A finger presses this latch down 4 mm to release the dirt bin of a cleaning robot, and it must catch by itself when the bin is pushed in; allow 20 N of rearward pull on the full bin, and 50,000 a year. Positions are from the robot's centre at floor level, x rearward: the latch slides upright in two grooves, which at their foot, height 40.9, span x = 146 to 148 with floors 17 mm each side of centre, and widen upward by 0.6 degrees a face, under a lid at height 63.5 that has an 18.6 mm wide opening. It must hook ahead of a fixed rib on the robot, x = 148.3 to 150.1 with its lower edge at 67.5, and on its way in and out it passes under the robot's outer wall, whose edge above the bin is at 67.3, while a coil spring 4.6 mm across stands at x = 147 on a base at 40.9 and pushes up with 3.6 N when 14.1 mm long, from 21 mm free; the finger reaches in through an opening 30 mm wide above height 51, in a wall of about 157 mm radius.

One piece does three jobs: a 2 mm plate slides in the grooves, a ledge takes the finger, and a hook rises through the lid. Acetal runs in the grooves without grease. The plate's edges are thinned to 1.8 mm, by 0.1 mm on each face, from 15 mm off centre outward. At full travel a 2 mm edge has only 0.04 mm of play in all at its lower end between the faces of a groove, less than two moulded parts vary, and can jam; the thinned one has 0.24 mm.

The hook's top is at 70.2, so it overlaps the rib by 2.7 mm; 4 mm of travel takes it under the rib with 1.3 mm to spare, and under the wall's edge with 1.1 mm. Its front slopes at about 45 degrees, so the wall's edge and then the rib push it down as the bin goes in. With the play in the grooves its top can lean 0.5 mm rearward, while only 0.3 mm parts it from the rib, and a square edge could stay caught underneath. So its rear edge has a 0.5 mm bevel, on which the rib's corner sets the hook upright as the spring lifts it; 2.2 mm of the overlap remain upright to take the pull. With 20 N about 8 mm above the hook's root, an 18 by 2 mm strip of the plate there sees some 13 MPa, well within acetal's strength.

The ledge is 29.2 mm wide, 3.5 mm thick, and follows the body's curve. A slot in the plate makes room for the spring, and a 2 mm peg centres it. The finger feels 3.6 N, rising to 5.7 N.

The mould parts through the peg, so no slide is needed, and the gate is on the lower edge, clear of the grooves.

CAD program (CadQuery, mm):

```python
"""Bin latch. Pressed down by its ledge; its hook stands ahead of a rib of the robot."""

import cadquery as cq

DRAFT = 0.6  # degrees, on the ledge
RADIUS, HEM, LEAN = 160, 15, 0.065  # the wall starts HEM above the floor and leans in by LEAN
BROW = 67.3  # edge of the robot's outer wall above the bin
LATCH_HALF, LATCH_LOW, LATCH_STROKE = 15, 51, 4
LATCH_X, LEDGE_T = 146, 3.6
FAN_TOP = 63.5


def wall_r(z, inset=0):
    return RADIUS - (z - HEM) * LEAN - inset


LEDGE_Z = LATCH_LOW + LATCH_STROKE

x, top = LATCH_X, LEDGE_Z + LEDGE_T - 0.1
height = FAN_TOP - 0.02 - 47

plate = cq.Workplane("XY", origin=(x + 1, 0, 47)).rect(2, 2 * LATCH_HALF).extrude(height)
# thinner edges, which run free in the grooves
edges = cq.Workplane("XY", origin=(x + 1, 0, 47)).rect(1.8, 2 * 16.9).extrude(height)
slot = cq.Workplane("XY", origin=(x + 1, 0, 40)).rect(4, 2 * 3.2).extrude(LEDGE_Z - 40)

nose = (
    cq.Workplane("YZ")
    .polyline([
        (0, LEDGE_Z - 1),
        (wall_r(LEDGE_Z - 1, 0.2), LEDGE_Z - 1),
        (wall_r(top, 0.2), top),
        (x - 10, top + 0.2),
        (0, top + 0.2),
    ])
    .close()
    .revolve(360, (0, 0, 0), (0, 1, 0))
    .edges(cq.selectors.RadiusNthSelector(1))  # the upper outer rim
    .fillet(1.2)
)
ledge = (
    cq.Workplane("YZ", origin=(x + 2, 0, (LEDGE_Z + top + 1) / 2))
    .rect(2 * (LATCH_HALF - 0.4), top + 1 - LEDGE_Z)
    .extrude(165 - (x + 2), taper=DRAFT)
    .intersect(nose)
)

# the bevel behind its top guides it up past the rib's corner
hook = (
    cq.Workplane("XZ")
    .polyline([
        (x, 61),
        (x + 2, 61),
        (x + 2, BROW + 2.4),
        (x + 1.5, BROW + 2.9),
        (x + 1.3, BROW + 2.9),
        (x - 2, BROW - 0.3),
        (x - 2, 65),
    ])
    .close()
    .extrude(9, both=True)
)
pin = cq.Workplane("XY", origin=(x + 1, 0, LEDGE_Z)).circle(1).extrude(-3)

result = plate.union(edges).cut(slot).union(ledge).union(hook).union(pin)
```
